A folding prop supports the back of a deck chair, and this part carries one of its two hinges. It is fixed in a 20 mm socket in the rear of a hollow 40 mm bamboo rail with a 22 mm bore, with the socket's floor 12 mm past the rail's axis. Its outer end stands in the 14 mm slot of a 36 mm prop arm and turns there on a loose 6 mm steel pin, 42 mm from the rail's axis; the slot's root is 30 mm from the pin. The arm pushes with up to 540 N, at 44° to the rail in the steepest setting and nearly square to it in the flattest. The chair stands outdoors. Two are fitted to each chair, 4,000 a year.

One piece of bamboo dowel makes both shank and tongue, with the grain running out through the tongue. The shank is 19.9 mm across for a glued fit, and it bottoms in the socket.

Two milled flats leave a tongue 13.5 mm thick, 0.5 mm less than the slot. They start 18 mm from the rail's axis, 2 mm below the crown of its surface, so the fork has only the flat tongue between its cheeks.

The eye is 6.8 mm, loose on the pin, and has 9.6 mm of wood beyond it. Bearing pressure is 540 / (6 × 13.5) = 6.7 MPa.

The steepest setting bends the tongue most: 387 N along the rail, 22 mm out from its surface, gives 8.5 N·m and about 12 MPa. Both ends are chamfered 1 mm.

CAD program (OpenSCAD, mm):

```openscad
// Hinge lug.

$fn = 96;

SIDES = [1, -1];
CHAMFER = 1;
GLUE_PLAY = 0.1;
SOCKET_D = 20;
SOCKET_FLOOR = 12;  // the floor lies past the pole's axis, in the far wall
TENON_D = SOCKET_D - GLUE_PLAY;
FORK_WIDTH = 14;
// eye and shoulder from the rail's axis, and the tip from the eye's centre
LUG_REACH = 42;
LUG_SHOULDER = 18;
LUG_NOSE = 13;
LUG_THICK = FORK_WIDTH - 0.5;
LUG_HOLE = 6.8;

tip = LUG_REACH + LUG_NOSE;

module lug() {
    length = SOCKET_FLOOR + tip;
    translate([-SOCKET_FLOOR, 0, 0])
        rotate([0, 90, 0])
            hull() {
                cylinder(h = length, d = TENON_D - 2 * CHAMFER);
                translate([0, 0, CHAMFER])
                    cylinder(h = length - 2 * CHAMFER, d = TENON_D);
            }
}

module cheeks() {
    for (side = SIDES)
        translate([LUG_SHOULDER + tip / 2, 0, side * (LUG_THICK + TENON_D) / 2])
            cube([tip, TENON_D, TENON_D], center = true);
}

module eye() {
    translate([LUG_REACH, 0, 0])
        cylinder(h = 2 * LUG_THICK, d = LUG_HOLE, center = true);
}

difference() {
    lug();
    cheeks();
    eye();
}
```
